The cover closes the oil-filled reducer in a robot's shoulder and carries the motor on the same axis. Zero is the reducer's flange face, positive outward. The flange is 462 mm across with 24 holes for M12 screws of class 12.9 on a 424 mm circle, which go on into the frame; inside it, the reducer's body, 390 mm across, stands 10 mm proud. Round the body the flange has an O-ring in a groove from 394 to 402 mm across. The motor's face is at 46 mm: a spigot 130 mm across and 5 mm high, a shaft 50 mm across that reaches 30 mm inward, four M12 screws on a 215 mm circle, a flange 184 mm square with an O-ring in a groove from 134 to 142 mm across. The cover lies in a frame recess 468 mm across, whose rim is at 45 mm, and apart from the motor's seat the cover should stay behind that rim. The motor weighs 37 kg, is 320 mm long and reacts with up to 119 Nm; the reducer's joint carries 28 kNm. Grit falls on the outside. We need 400 a year.

Motor shaft and reducer must share one axis, so everything follows from two pilots in line: 390 mm over the reducer's body and 130 mm for the motor. They are bored after milling. Ductile iron is stiff enough for the overhung motor, and sand casting suits a disc of this size.

The disc is about 458 mm across, which leaves 4 to 5 mm to the frame. The 24 screws clamp cover and reducer together: 24 × 70 kN × 0.15 × 0.212 m = 53 kNm by friction, against 28 kNm. Their heads sit in 9 mm counterbores and end 1 mm below the frame's rim. Under them 32 mm of iron spreads the clamping force.

The reducer pilot is 11 mm deep for a body 10 mm high, so the cover rests on the flange alone. The motor's M12 threads are blind and stop about 7 mm short of the oil. Two threaded oil holes with milled seats serve for filling and draining. The O-rings of reducer and motor seal the two joints, but not the motor's shaft: through an open 60 mm hole oil would reach the motor and its brake. So the cover holds a radial shaft seal of FKM, 50 × 72 × 8 mm, pressed in from outside before the motor goes on. Its seat is bored together with the motor's pilot and ends on a shoulder 6 mm wide. The seal lies 6 to 14 mm inside the motor's face, where the shaft, 30 mm long, passes right through it. The motor's order must ask for a shaft ground without spiral marks there, or it would pump oil past the lip.

CAD program (CadQuery, mm):

```python
"""Shoulder cover. Its axis is y, positive outward, and z is up; the reducer's flange face, zero in the brief, lies at y = 170."""

import math
import cadquery as cq

STOCK = 3  # on cast faces that are machined
CLEAR = {12: 13.5}  # ISO 273
SINK = {12: 20}  # counterbores for ISO 4762
SPOT_FACE = (22, 1.5)  # under the sealing ring of an oil plug, ISO 9974-1: across, deep
POINT = 0.3  # of a twist drill, in diameters


def polar(radius, angle):
    return (radius * math.cos(math.radians(angle)), radius * math.sin(math.radians(angle)))


def bolt_circle(diameter, count):
    return [polar(diameter / 2, (k + 0.5) * 360 / count) for k in range(count)]


def turned(profile):
    """A profile of (diameter, level) revolved about y."""
    return cq.Workplane("XY").polyline([(d / 2, y) for d, y in profile]).close().revolve(360, (0, 0), (0, 1))


def drilled(top, to, d, at):
    """Round cuts from one level down to another, at points (x, z)."""
    return cq.Workplane("XZ", origin=(0, top, 0)).pushPoints(at).circle(d / 2).extrude(top - to)


MOTOR_SPIGOT_D, MOTOR_SCREW_CIRCLE = 130, 215
MOTOR_SPIGOT = 5
MOTOR_SEAL = (50, 72, 8)  # ISO 6194; keeps the reducer's oil out of the motor
REDUCER_BODY, REDUCER_HIGH, REDUCER_FLANGE_TO = 390, 150, 140
CASE_SCREWS = (424, 24)
SHOULDER_FACE = 30  # level of the reducer's output face
SHOULDER_COVER_IN, MOTOR_2_LEVEL, SHOULDER_SCREW_SEAT = SHOULDER_FACE + REDUCER_FLANGE_TO, 216, 202
SHOULDER_COVER_D, SHOULDER_COVER_FACE = 458, 211
SHOULDER_PLUGS = [polar(168, 55), polar(168, -90)]

# casting
room = SHOULDER_FACE + REDUCER_HIGH + 4
cover = turned([
    (0, room),
    (REDUCER_BODY - 10, room),
    (REDUCER_BODY - 6, SHOULDER_COVER_IN - STOCK),
    (SHOULDER_COVER_D + 2, SHOULDER_COVER_IN - STOCK),
    (SHOULDER_COVER_D, SHOULDER_COVER_FACE),
    (0, SHOULDER_COVER_FACE),
])
cover = cover.edges(cq.selectors.RadiusNthSelector(0)).fillet(3)
cover = cover.faces(">Y").edges().fillet(4)

# motor seat
motor_pad = (
    cq.Workplane("ZX", origin=(0, SHOULDER_COVER_FACE - 2, 0))
    .sketch().rect(204, 204).vertices().fillet(24).finalize()
    .extrude(MOTOR_2_LEVEL - SHOULDER_COVER_FACE + 2, taper=10)
)
cover = cover.union(motor_pad)

# oil plugs and their seats
cover = cover.cut(drilled(SHOULDER_COVER_FACE, SHOULDER_COVER_FACE - 28, 12, SHOULDER_PLUGS))
cover = cover.cut(drilled(SHOULDER_COVER_FACE + 1, SHOULDER_COVER_FACE - SPOT_FACE[1], SPOT_FACE[0], SHOULDER_PLUGS))

# joint face
cover = cover.cut(drilled(SHOULDER_COVER_IN, SHOULDER_COVER_IN - STOCK - 1, SHOULDER_COVER_D + 8, [(0, 0)]))

# pilot
pilot_floor = SHOULDER_FACE + REDUCER_HIGH + 1
cover = cover.cut(turned([
    (0, SHOULDER_COVER_IN),
    (REDUCER_BODY + 2, SHOULDER_COVER_IN),
    (REDUCER_BODY, SHOULDER_COVER_IN + 1),
    (REDUCER_BODY, pilot_floor),
    (0, pilot_floor),
]))

# motor spigot, shaft seal seat and shaft hole
spigot_floor = MOTOR_2_LEVEL - MOTOR_SPIGOT - 1
seal_floor = spigot_floor - MOTOR_SEAL[2]
cover = cover.cut(turned([
    (0, MOTOR_2_LEVEL),
    (MOTOR_SPIGOT_D + 2, MOTOR_2_LEVEL),
    (MOTOR_SPIGOT_D, MOTOR_2_LEVEL - 1),
    (MOTOR_SPIGOT_D, spigot_floor),
    (MOTOR_SEAL[1] + 2, spigot_floor),
    (MOTOR_SEAL[1], spigot_floor - 1),
    (MOTOR_SEAL[1], seal_floor),
    (60, seal_floor),
    (60, room - 1),
    (0, room - 1),
]))

# motor screws
core, thread_end = 10.2, MOTOR_2_LEVEL - 18
core_end = thread_end - 2 * 1.75
motor_screw = turned([
    (0, MOTOR_2_LEVEL),
    (12, MOTOR_2_LEVEL),
    (12, thread_end),
    (core, thread_end),
    (core, core_end),
    (0, core_end - POINT * core),
])
for x, z in bolt_circle(MOTOR_SCREW_CIRCLE, 4):
    cover = cover.cut(motor_screw.translate((x, 0, z)))

# screw seats and screw holes
case_screws = bolt_circle(*CASE_SCREWS)
cover = cover.cut(drilled(SHOULDER_COVER_FACE, SHOULDER_SCREW_SEAT, SINK[12], case_screws))
cover = cover.cut(drilled(SHOULDER_SCREW_SEAT, SHOULDER_COVER_IN, CLEAR[12], case_screws))

result = cover
```
